Two lift chains of a stacker end on a shelf that is welded to an upright plate, and the shelf needs bracing against the plate. Design the brace; there is one on each side, 400 a year.

Measure x out from the upright plate, y from the middle and z up from the shelf's top. The shelf is 20 mm thick, 83 mm deep and reaches y = ±95. The chains pull upward at x = 35, y = ±56, each with 8.0 kN at full load, on and off with every lift. Their M16 nuts, 24 mm across flats, sit on the shelf and need a spanner. Beyond y = 97 a cable runs up; its bracket, 55 to 63 mm above the shelf, reaches in to y = 94. A moving cross tie comes down to z = 100 above the shelf. Everything is painted steel.

Because the chains pull up, the shelf wants to fold toward the upright plate, and a brace on top works mainly in compression. It is a plain 10 mm S235 plate, laser-cut and welded along two edges.

It stands 80 mm high, 20 mm under the cross tie, and reaches 63 mm out, 28 mm past the chain's line. Each side takes 8.0 kN x 35 mm = 280 N m. On a section 10 x 80 mm that alone is 26 MPa, low enough for a welded joint loaded at every lift.

The sloping edge ends in 10 mm flats at both tips. A pointed tip would burn away under the weld.

Its faces stand at y = 82 and 92. That leaves 12 mm from the corner of the chain's nut for a spanner, and keeps the brace inside the cable's line, 2 mm clear of its bracket.

CAD program (build123d, mm):

```python
"""Anchor gusset, drawn flat: x runs toward the upright plate, whose face is at x = 133; y is the height, with the shelf's top at y = 1490; z is the thickness."""

import math
from functools import cache
from build123d import *

def sin(a):
    return math.sin(math.radians(a))


def tan(a):
    return math.tan(math.radians(a))


MAST_WALL_X = 133
WALL_T = 10
ANCHOR_Z = 1470
ANCHOR_T = 20
FRONT = (1, 0, 0)
FAR = (0, 1, 0)
UP = (0, 0, 1)


def shape(points):
    """A face through corners (x, y) or (x, y, radius)."""
    if sum(a[0] * b[1] - a[1] * b[0] for a, b in zip(points, [*points[1:], points[0]])) < 0:
        points = points[::-1]
    corners, edges, ends = [Vector(p[0], p[1]) for p in points], [], []
    for k, (p, at) in enumerate(zip(points, corners)):
        if len(p) > 2 and p[2]:
            a, b = (corners[k - 1] - at).normalized(), (corners[(k + 1) % len(points)] - at).normalized()
            half = a.get_angle(b) / 2
            ends.append((at + a * p[2] / tan(half), at + b * p[2] / tan(half), at + (a + b).normalized() * (p[2] / sin(half) - p[2])))
        else:
            ends.append((at, at, None))
    for (a, b, middle), following in zip(ends, [*ends[1:], ends[0]]):
        if middle is not None:
            edges.append(Edge.make_three_point_arc(a, middle, b))
        if (following[0] - b).length > 1e-6:
            edges.append(Edge.make_line(b, following[0]))
    return Face(Wire(edges))


def prism(axis, points, a, b, mode=Mode.ADD):
    """An outline in (y, z), (x, z) or (x, y), extruded from a to b along the third axis."""
    plane = {"x": Plane.YZ.offset(a), "y": Plane.XZ.offset(-a), "z": Plane.XY.offset(a)}[axis]
    extrude(plane * shape(points), amount=b - a, dir={"x": FRONT, "y": FAR, "z": UP}[axis], mode=mode)


@cache
def make_anchor_gusset():
    top = ANCHOR_Z + ANCHOR_T
    with BuildPart() as part:
        prism("z", [(70, top), (MAST_WALL_X, top), (MAST_WALL_X, top + 80), (MAST_WALL_X - 10, top + 80), (70, top + 10)], 0, WALL_T)
    return part.part


result = make_anchor_gusset()
```
